One piece has to hold a drone's motor and rotor shaft so that their small gears stay in mesh, 10.4 mm between axes. It hangs by two 1.4 mm screws under two bosses whose faces, our height datum, are 3.3 mm outboard of the rotor axis and 7.9 mm to either side. The motor stands inboard of the rotor shaft and is 8.5 mm in diameter and 20 mm long. Its front face is level with the datum, and its shaft points down with a 3.5 mm pinion already fitted. The rotor shaft is 3 mm in diameter and runs in two flanged bushes, 4.5 mm plus 0.06 mm across and 2.25 mm long, with flanges 7.5 x 0.75 mm. The upper flange ends 22.3 mm above the datum and the lower one 1.75 mm below. Rotor lift of up to 0.8 N pushes up on the lower flange, and the motor runs warm. We need 200,000 a year.

Heat, press fits and a fixed gear centre settle this piece. I mould it in 30% glass-filled polyamide, which keeps its grip on a warm motor better than ABS. All three seats are cored along the pull, so the tool sets the 10.4 mm.

A 1 mm plate lies under the bosses. Lift presses it up against them, so the screws carry little in flight. A sleeve 6.8 mm high has an 8.44 mm bore that grips the can by 0.06 mm. The can rests on a ledge with a 6.2 mm hole, wide enough for the pinion to pass during assembly.

The shaft's tube reaches up to the top bush and is 6.5 mm across at its end, which leaves 1 mm of wall round the 4.5 mm seat. The seats are 2.6 mm deep, so the bushes stop on their flanges. Between them the bore narrows to 3.76 mm, still clear of the shaft. A short rib ties tube and sleeve together.

The model, in FreeCAD:

```python
"""Motor carrier. x points outboard, with the rotor axis at x = 62.5; the bosses' faces, the height datum, are at z = 24.7."""

import math
import FreeCAD as App
import Part
from FreeCAD import Vector

WALL = 1.0
DRAFT = 1.0  # degrees
SMALL = dict(d=1.4, length=5, pilot=1.0, clear=1.6, well=3.0, boss=3.2)  # thread-forming screw that holds the carrier
ARM = 62.5
TOWER_TOP = 47
CARRIER_SCREWS, CARRIER_Z = [(65.8, 7.9), (65.8, -7.9)], 23.7
MODULE = 0.3
PINION_TEETH = 9
GEAR_TEETH = 60
MOTOR_X = ARM - MODULE * (PINION_TEETH + GEAR_TEETH) / 2 - 0.05
MOTOR_D = 8.5
MOTOR_Z = CARRIER_Z + WALL
SLEEVE_TOP = 31.5
MOTOR_SEAT = 8.44
BUSH_D, BUSH_LONG, BUSH_FLANGE = 4.5, 2.25, (7.5, 0.75)  # flanged bush GFM-0304-03, for an H7 bore
TUBE_D, TUBE_BORE, TUBE_TOP = 6.5, 4.0, TOWER_TOP - BUSH_FLANGE[1]
SEAT_DEEP = BUSH_LONG + 0.35


def polar(r, angle, about, z):
    return Vector(about[0] + r * math.cos(math.radians(angle)), about[1] + r * math.sin(math.radians(angle)), z)


def oblong(x, y, wide, long, z):
    corners = [Vector(x + i * wide / 2, y + j * long / 2, z) for i, j in ((-1, -1), (1, -1), (1, 1), (-1, 1))]
    return Part.makePolygon(corners + corners[:1])


def tangent_heading(a, b):
    """Where the tangent from one circle (x, y, r) to the next faces."""
    return math.degrees(math.atan2(b[1] - a[1], b[0] - a[0]) - math.acos((a[2] - b[2]) / math.dist(a[:2], b[:2])))


def outline(circles, z):
    """A face inside anticlockwise circles (x, y, r) joined by tangents."""
    pairs = list(zip(circles, circles[1:] + circles[:1]))
    normals = [tangent_heading(a, b) for a, b in pairs]
    edges = []
    for k, (a, b) in enumerate(pairs):
        turn = (normals[k] - normals[k - 1]) % 360
        edges.append(Part.Arc(*(polar(a[2], normals[k - 1] + turn * t, a, z) for t in (0, 0.5, 1))).toShape())
        edges.append(Part.LineSegment(polar(a[2], normals[k], a, z), polar(b[2], normals[k], b, z)).toShape())
    return Part.Face(Part.Wire(edges))


def post(x, d, root, tip, draft=DRAFT):
    """A round post, d across at its tip."""
    high = tip - root
    return Part.makeCone(d / 2 + high * math.tan(math.radians(draft)), d / 2, high, Vector(x, 0, root))


def turned(points, x):
    """A profile of (radius, height), revolved about an upright axis."""
    corners = [Vector(x + r, 0, z) for r, z in points]
    profile = Part.Face(Part.makePolygon(corners + corners[:1]))
    return profile.revolve(Vector(x, 0, 0), Vector(0, 0, 1), 360)


def make_motor_carrier():
    """Glass-filled nylon bears the motor's heat. Its three seats are cored to size, so the mould holds the gear centres."""
    sleeve, seat = MOTOR_D / 2 + WALL + 0.1, MOTOR_SEAT / 2
    plate = outline([(MOTOR_X, 0, sleeve + 0.2), (*CARRIER_SCREWS[1], 2), (*CARRIER_SCREWS[0], 2)], CARRIER_Z).extrude(Vector(0, 0, WALL))
    holder = post(MOTOR_X, 2 * sleeve, MOTOR_Z, SLEEVE_TOP)
    tube = post(ARM, TUBE_D, MOTOR_Z, TUBE_TOP, 0.6)

    rib_x, rib_top = (MOTOR_X + ARM) / 2 + 1, SLEEVE_TOP - 1
    inset = (rib_top - MOTOR_Z) * math.tan(math.radians(DRAFT))
    rib = Part.makeLoft([oblong(rib_x, 0, 3.6, 1.3, MOTOR_Z), oblong(rib_x, 0, 3.6 - 2 * inset, 1.3 - 2 * inset, rib_top)], True, True)
    body = plate.fuse(holder).fuse(tube).fuse(rib).removeSplitter()

    ledge = [(0, CARRIER_Z - 1), (3.1, CARRIER_Z - 1), (3.1, MOTOR_Z), (seat, MOTOR_Z)]
    body = body.cut(turned([*ledge, (seat, SLEEVE_TOP - 0.6), (seat + 0.3, SLEEVE_TOP), (0, SLEEVE_TOP)], MOTOR_X))
    mouth = [(0, 0), (BUSH_D / 2 + 0.2, 0), (BUSH_D / 2, 0.3), (BUSH_D / 2, SEAT_DEEP), (TUBE_BORE / 2, SEAT_DEEP)]
    waist = (TUBE_BORE / 2 - 0.12, (CARRIER_Z + TUBE_TOP) / 2)
    body = body.cut(turned([*((r, CARRIER_Z + z) for r, z in mouth), waist, *((r, TUBE_TOP - z) for r, z in reversed(mouth))], ARM))
    for x, y in CARRIER_SCREWS:
        body = body.cut(Part.makeCylinder(SMALL["clear"] / 2, WALL + 2, Vector(x, y, CARRIER_Z - 1)))
    return body.removeSplitter()


result = make_motor_carrier()
Part.show(result)
```
